Hoses and cables up to 5 mm thick rise beside an upright motor, 42 mm from its axis, cross over it with their centres 14 mm above the housing's flat lid, and go down through the axis; they twist as the joint turns 50° each way. Close the 100 mm round opening in that 3 mm aluminium lid, on a rubber gasket that is 0.8 mm thick when pressed, and keep clear of the lid's own screw heads, which begin 69 mm from the axis. Borated water drips on it from a tube sheet 93 mm above the lid, it carries no load beyond handling, and five are needed a year.

The closure has to be a dome, because the thickest cable's back stands about 17 mm above the lid. I put the inside of the roof 19.2 mm above the lid, which leaves 2.5 mm for the bundle to shift as it twists. The inside is 100 mm wide, like the opening, so there is no ledge to rub on.

It is round and only five are needed, so it is turned from aluminium 6061, outside first and then the hollow in soft jaws. Wall and roof are 2 mm, enough for a part that only keeps water out. The 3 mm flange is 124 mm across, well inside the lid's screws. Eight M3 screws on a 114 mm circle stand 44 mm apart and press the gasket evenly. Their threads go right through the lid, so they are set in medium anaerobic adhesive, which keeps water from creeping in along them. The dome's upper edge has a 1.5 mm chamfer.

The part in FreeCAD (millimetres):

```python
"""Turn cap. Heights are counted upward from the face of the tube sheet; the lid's top is at z = -93.2."""

import math
import FreeCAD as App
import Part
from FreeCAD import Vector

CLEARANCE = {2: 2.4, 2.5: 2.9, 3: 3.4, 4: 4.5, 5: 5.5, 6: 6.6}
LEAD_IN = 0.5
GASKET_FITTED = 0.8
TRUNK_Z = (-188, -97)
LID = 3
TURN_CAP_D, TURN_CAP_FLANGE, TURN_CAP_TOP = 104, 124, -72
UP = Vector(0, 0, 1)


def polar(r, angle):
    return r * math.cos(math.radians(angle)), r * math.sin(math.radians(angle))


def ring_of(d, count, start=0):
    return [polar(d / 2, start + 360 * k / count) for k in range(count)]


def half_section(points):
    """(diameter, z) or (diameter, z, chamfer), once round the section."""
    corners = []
    for before, p, after in zip(points[-1:] + points[:-1], points, points[1:] + points[:1]):
        here = Vector(p[0] / 2, 0, p[1])
        if len(p) > 2:
            for q in (before, after):
                way = Vector(q[0] / 2, 0, q[1]) - here
                way.normalize()
                corners.append(here + way * p[2])
        else:
            corners.append(here)
    return Part.Face(Part.makePolygon(corners + corners[:1]))


def turn(*points):
    return half_section(points).revolve(Vector(0, 0, 0), UP, 360)


LID_BOTTOM = TRUNK_Z[1] + GASKET_FITTED
LID_TOP = LID_BOTTOM + LID
TURN_CAP_SEAT = LID_TOP + GASKET_FITTED
TURN_CAP_POINTS = ring_of(TURN_CAP_FLANGE - 10, 8, 22.5)

# room for the hoses and leads that twist in the joint
cap = turn(
    (0, TURN_CAP_TOP),
    (TURN_CAP_D, TURN_CAP_TOP, 1.5),
    (TURN_CAP_D, TURN_CAP_SEAT + 3),
    (TURN_CAP_FLANGE, TURN_CAP_SEAT + 3, LEAD_IN),
    (TURN_CAP_FLANGE, TURN_CAP_SEAT),
    (TURN_CAP_D - 4, TURN_CAP_SEAT, LEAD_IN),
    (TURN_CAP_D - 4, TURN_CAP_TOP - 2),
    (0, TURN_CAP_TOP - 2),
)

# Clearance holes
grip = 3 + GASKET_FITTED
holes = [
    Part.makeCylinder(CLEARANCE[3] / 2, grip + 0.5, Vector(x, y, TURN_CAP_SEAT + 3), -UP)
    for x, y in TURN_CAP_POINTS
]

result = cap.cut(holes)
Part.show(result)
```
